Design the first gear of a small servo, fixed on the motor's shaft. The shaft is 1.5 mm across, with a flat 0.6 mm from its axis over the last 2 mm. Take z = 0 where the flat begins.

It drives a steel wheel of 50 teeth, module 0.3, 20 degrees, profile shift -0.55, 15.25 mm over the tips, at 8.85 mm centres. The wheel's teeth lie from z = 0.6 to 1.6 and can float 0.1 mm down or 0.2 mm up. The reduction is 5.56 : 1. A 6 mm bore surrounds the shaft up to z = 2.3, open toward the wheel.

Torque reaches 24 mN m at stall and speed 23,300 rpm, in grease. The pinion must not slip on the shaft. Yearly need: 30,000.

50 / 5.56 gives nine teeth. Cut without shift, so few teeth would be undercut, and the root circle would be 1.95 mm, leaving 0.23 mm of wall over the shaft. A shift of +0.55 answers the wheel's -0.55, keeps the 8.85 mm centres and raises the root to 2.28 mm. The wall is then about 0.4 mm.

The tooth force at stall is 24 / 1.35 = 18 N. I use 42CrMo4, heat-treated as bar, so nothing distorts after hobbing. The hole is broached with the shaft's flat and is 0.01 mm tight: the flat carries the torque and the press holds it endways.

It is 2 mm long, the length of the flat, and so covers the wheel's 1 mm face wherever that floats. 0.03 mm is taken off each tooth for backlash.

The part in CadQuery (millimetres):

```python
"""Motor pinion."""

import math
import cadquery as cq

# module, teeth, shift, tip: the blank's diameter, backlash: taken off each tooth
MOTOR_PINION = (0.3, 9, 0.55, 3.55, 0.03)


def root_d(module, teeth, shift):
    return module * (teeth - 2.5 + 2 * shift)


PRESS_LIGHT = 0.01
MOTOR_PINION_L = 2
MOTOR_SHAFT_D, MOTOR_SHAFT_FLAT = 1.5, 0.6


def polar(radius, angle):
    return radius * math.cos(angle), radius * math.sin(angle)


def teeth_outline(module, teeth, shift, tip, backlash, angle=20):
    """Involute teeth, the first one on +x."""
    pitch_r, pressure = module * teeth / 2, math.radians(angle)
    base_r, tip_r, root_r = pitch_r * math.cos(pressure), tip / 2, root_d(module, teeth, shift) / 2
    thickness = module * (math.pi / 2 + 2 * shift * math.tan(pressure)) - backlash

    def half(radius):
        slope = math.acos(min(base_r / radius, 1))
        return thickness / (2 * pitch_r) + math.tan(pressure) - pressure - math.tan(slope) + slope

    gap_r = root_r + module / 4  # where the rounded root begins
    step = 2 * math.pi / teeth
    radii = [base_r + (tip_r - base_r) * (k / 4) ** 1.5 for k in range(5)]

    outline = cq.Workplane("XY").moveTo(*polar(gap_r, -half(gap_r)))
    for tooth in range(teeth):
        turn = tooth * step
        rising = [polar(r, turn - half(r)) for r in radii]
        falling = [polar(r, turn + half(r)) for r in reversed(radii)]
        outline = (
            outline.lineTo(*rising[0])
            .spline(rising[1:], includeCurrent=True)
            .threePointArc(polar(tip_r, turn), falling[0])
            .spline(falling[1:], includeCurrent=True)
            .lineTo(*polar(gap_r, turn + half(gap_r)))
            .threePointArc(polar(root_r, turn + step / 2), polar(gap_r, turn + step - half(gap_r)))
        )
    return outline.close()


def flatted_outline(d, flat, tight=0.0):
    """A shaft's end with its flat so far from the axis, or the hole that is so much tighter."""
    r, y = (d - tight) / 2, flat - tight / 2
    x = math.sqrt(r**2 - y**2)
    return cq.Workplane("XY").moveTo(-x, y).threePointArc((0, -r), (x, y)).close()


def motor_pinion_hole():
    return flatted_outline(MOTOR_SHAFT_D, MOTOR_SHAFT_FLAT, PRESS_LIGHT)


pinion = teeth_outline(*MOTOR_PINION).extrude(MOTOR_PINION_L)
result = pinion.cut(motor_pinion_hole().extrude(MOTOR_PINION_L))
```
